Needed: a bearing for the mouth of a square steel guide, in which the arm of a bath clamp slides by hand. Datum: the guide's mouth and axis.

- Guide: 28 mm square bore, inner corners R3.5, wall 3.5 mm. The floor is cut away for the first 27 mm, over a width of 27 mm, and a 25 mm arm moves in that gap.
- Slider: 25 mm square, corners R5, powder-coated, stroke 96 mm. Total vertical play of slider and bearing is to be 0.7 mm before coating.
- Under load the slider lifts against the roof with about 4 kN and tilts up to 1.3°. The roof is weak in bending, its side walls are stiff.
- An 8.1 mm pin comes through the roof 16 mm in and stops outward creep; the part must stop itself going inward.
- The roof's cut edge at the mouth is within reach of fingers.
- Wet and greasy. 30,000 a year.

Acetal slides on coated steel, stands water and moulds accurately, so the liner is one injection moulding.

The roof of the guide must not take 4 kN in its middle. The liner's roof therefore fills the space between the slider's R5 corners and the guide's R3.5 corners, and passes the load from side wall to side wall. Between the corners it is at most 1.15 mm thick, which leaves the 0.7 mm of play.

The slider's tilt would put the load on an edge. The seat is crowned lengthwise at 600 mm radius, with its apex 21 mm from the mouth.

Over the notch the liner is open below, its sides, about 1 mm thick, reaching 7 mm past the axis. Behind the notch a floor about 7 mm long carries the slider when it hangs unloaded. A 2 mm lip, about 17 mm wide, covers the middle of the roof's cut edge and stops the liner going in; an 8.4 mm hole clears the pin. The lip leaves about 9 mm of that edge bare on each side, where a burr could cut a finger, and a wider lip would still leave the edges of the side walls bare. The guide's designer is therefore asked to deburr the whole mouth and round its edges to 0.5 mm before the guide is coated. Of the 3.5 mm wall that leaves a flat of 2.5 mm for the lip to stop against, so the liner needs no change for it.

The mould halves part on the axis and pass each other at a 4° shut-off, so no side core is needed.

CAD program (OpenSCAD, mm):

```openscad
// Guide liner.

$fn = 96;

SLIDER = 25;
SLIDER_WALL = 2.5;
GUIDE = 35;  // drawn tube with a smooth bore, +0.2/0, its corner radius within 0.1; the next stock size up, which leaves room for the glides
GUIDE_WALL = 3.5;  // for the mouth, whose roof has no floor to tie it
BORE = GUIDE - 2 * GUIDE_WALL;
NOTCH_L = 27;  // in the floor, for the drop arm and its weld
GLIDE_T = 1.15;  // above and below; leaves 0.7 of play before coating
GLIDE_SIDE_T = 1.1;
GLIDE_GAP = 0.2;  // between a glide and the slider
GLIDE_R = 4;  // inside corners at the floor, clear of the slider's own
SEAT_W = SLIDER + 0.1;
SEAT_R = 2 * SLIDER_WALL + 0.1;  // the liner's roof fills the corners of both tubes, so that the load passes from side wall to side wall
SEAT_FLANK = 25;  // below its corners a seat opens by this angle
SEAT_CROWN_R = 600;  // along the slider, which tilts under load and must not bear on an edge
LINER_APEX = 21;  // of the crown, from the mouth
GLIDE_DRAFT = 0.5;
SHUT_DRAFT = 4;  // where the mould's halves pass each other
LINER_FLOOR_L = 8;
LINER_SKIRT = 7;  // its sides reach so far past the axis
LIP_T = 2;
PLUG_FROM_MOUTH = 16;
PLUG_HOLE_D = 8;

GLIDE_IN = SLIDER + 2 * GLIDE_GAP;
GLIDE_OUT = GLIDE_IN + 2 * GLIDE_SIDE_T;
LEAN = 2 * tan(GLIDE_DRAFT);  // width gained for each millimetre of depth

eps = 0.01;


// Stands on z = 0 and narrows upward.
module drafted_block(length, width, height, end_draft = GLIDE_DRAFT) {
    linear_extrude(height, scale = [1 - 2 * height * tan(end_draft) / length, 1 - LEAN * height / width])
        square([length, width], center = true);
}


// The slider's room in a glide. It stands on z = 0, and its seat comes lowest, to the depth, at x = apex.
module crowned_room(length, depth, radius, apex) {
    narrow = SEAT_W / 2 - radius;
    wide = narrow + depth * tan(SEAT_FLANK);
    near = SEAT_CROWN_R + radius;
    sector = 12;  // of the ring, longer than the room
    intersection() {
        translate([0, 0, -eps])
            drafted_block(length, GLIDE_IN + LEAN * depth, 2 * depth);
        translate([apex, 0, depth + SEAT_CROWN_R])
            rotate([90, 90, 0])
                rotate([0, 0, -sector / 2])
                    rotate_extrude(angle = sector, $fn = 1440)
                        offset(r = radius, $fn = 96)
                            polygon([[near, -narrow], [near, narrow], [near + depth, wide], [near + depth, -wide]]);
    }
}


// The liner's outside; its origin is at the guide's mouth.
module liner_body() {
    length = LIP_T + NOTCH_L + LINER_FLOOR_L;
    top = GLIDE_IN / 2 + GLIDE_T;
    intersection() {
        translate([length / 2 - LIP_T - 1, 0, 0])
            hull()
                for (side = [0, 1])
                    mirror([0, 0, side])
                        drafted_block(length + 2, GLIDE_OUT + LEAN * LINER_SKIRT, GUIDE, SHUT_DRAFT);
        rotate([90, 0, 90])
            linear_extrude(4 * length, center = true)
                offset(r = GUIDE_WALL)  // the bore's own corners
                    square([BORE - 2 * GUIDE_WALL, 2 * top - 2 * GUIDE_WALL], center = true);
    }

    // covers the middle of the roof's cut edge
    lean = tan(SHUT_DRAFT);
    foot = top - eps;
    round_z = GUIDE / 2 - GLIDE_SIDE_T;
    round_x = round_z * lean - LIP_T - 1 + GLIDE_SIDE_T / cos(SHUT_DRAFT);
    steps = 24;
    rotate([90, 0, 0])
        linear_extrude(2 * (GLIDE_IN / 2 - GLIDE_R), center = true)
            polygon([
                [0, foot],
                [0, GUIDE / 2],
                for (i = [0:steps])
                    let (a = 90 + (90 - SHUT_DRAFT) * i / steps)
                        [round_x + GLIDE_SIDE_T * cos(a), round_z + GLIDE_SIDE_T * sin(a)],
                [foot * lean - LIP_T - 1, foot]
            ]);
}


// Open below, and cut off at x = 0 along the shut face.
module liner_room(radius, apex) {
    depth = GLIDE_IN / 2 + LINER_SKIRT;
    reach = 4 * NOTCH_L;
    lean = reach * tan(SHUT_DRAFT);
    intersection() {
        translate([0, 0, -LINER_SKIRT]) {
            crowned_room(reach, depth, radius, apex);
            translate([-reach / 2, -GUIDE / 2, -GUIDE])
                cube([reach, GUIDE, GUIDE]);
        }
        rotate([90, 0, 0])
            linear_extrude(2 * GUIDE, center = true)
                polygon([[-reach, -reach], [lean + eps, -reach], [-lean + eps, reach], [-reach, reach]]);
    }
}


// Open below over the notch, where the roof bears, and open above behind it, where the floor bears.
module liner_rooms() {
    middle = NOTCH_L - 1;
    translate([middle, 0, 0]) {
        liner_room(SEAT_R, LINER_APEX - middle);
        rotate([0, 180, 0])
            liner_room(GLIDE_R, 0);
    }
}


module liner() {
    difference() {
        liner_body();
        liner_rooms();
        // plug hole
        translate([PLUG_FROM_MOUTH, 0, 0])
            cylinder(h = GUIDE, r = PLUG_HOLE_D / 2 + GLIDE_GAP);
    }
}

liner();
```
